To take out a slight list, we add a weight of 0.5 to 0.7 kg at one end of a skid's front bar. The bar is a 25 mm square tube. The weight sits on its top face, held by one vertical M6 screw with its head on top and a nut under the tube.

Take the screw's axis and the bar's top as datum. A side frame slopes over this spot: its lower edge is 37 mm up directly above the axis, but only 24 mm up at 35 mm aft. The screw's head must not stand proud, as cables pass here. The crew handle the part with cold, wet hands and may swap it for another after a trial dive. It works in sea water. Plan for 40 a year.

The frame above decides the form: low and wide. A disc 70 mm across and 20 mm high fits, with 4 mm left under the frame's edge at the tightest point, and weighs 0.60 kg in steel. Being round, it can be put on in any position, and it turns from bar in one simple job.

The crew must be able to swap the weight while the frame stands over it. With its head on top, even sunk 7 mm into the weight, a screw can rise only 16 mm before it meets the frame, but it reaches down through 25 mm of tube and a nut. So we turn the brief's screw over and let the weight be its nut. An M6 thread runs right through, for an M6 x 40 flanged button screw with a locking patch, put in from under the tube. That screw holds by 15 mm of thread and ends 5 mm below the top, so no cable catches on it. Its head, 3.3 mm high, takes the nut's place under the tube. Once the screw is out, the weight slides off sideways.

Inside the tube a loose sleeve, 12 mm across and 23 mm long, stands round the screw and would drop out with it. We ask the skid's designer to have it glued in.

Both rims have a 1 mm chamfer, for hands and for cables. Zinc plating slows the rust; a weight like this is cheap to replace when the plating has gone. The zinc is thin inside the thread, so the screw goes in greased.

CAD program (FreeCAD, mm):

```python
"""Trim weight."""

import FreeCAD as App
import Part
from FreeCAD import Vector

WEIGHT_D = 70
WEIGHT_H = 20
WEIGHT_THREAD = 6  # M6 right through, drawn at its full diameter; the screw comes from under the tube
CHAMFER = 1

weight = Part.makeCylinder(WEIGHT_D / 2, WEIGHT_H)
rims = [e for e in weight.Edges if isinstance(e.Curve, Part.Circle)]
weight = weight.makeChamfer(CHAMFER, rims)
weight = weight.cut(Part.makeCylinder(WEIGHT_THREAD / 2, WEIGHT_H + 2, Vector(0, 0, -1)))

result = weight
Part.show(result)
```
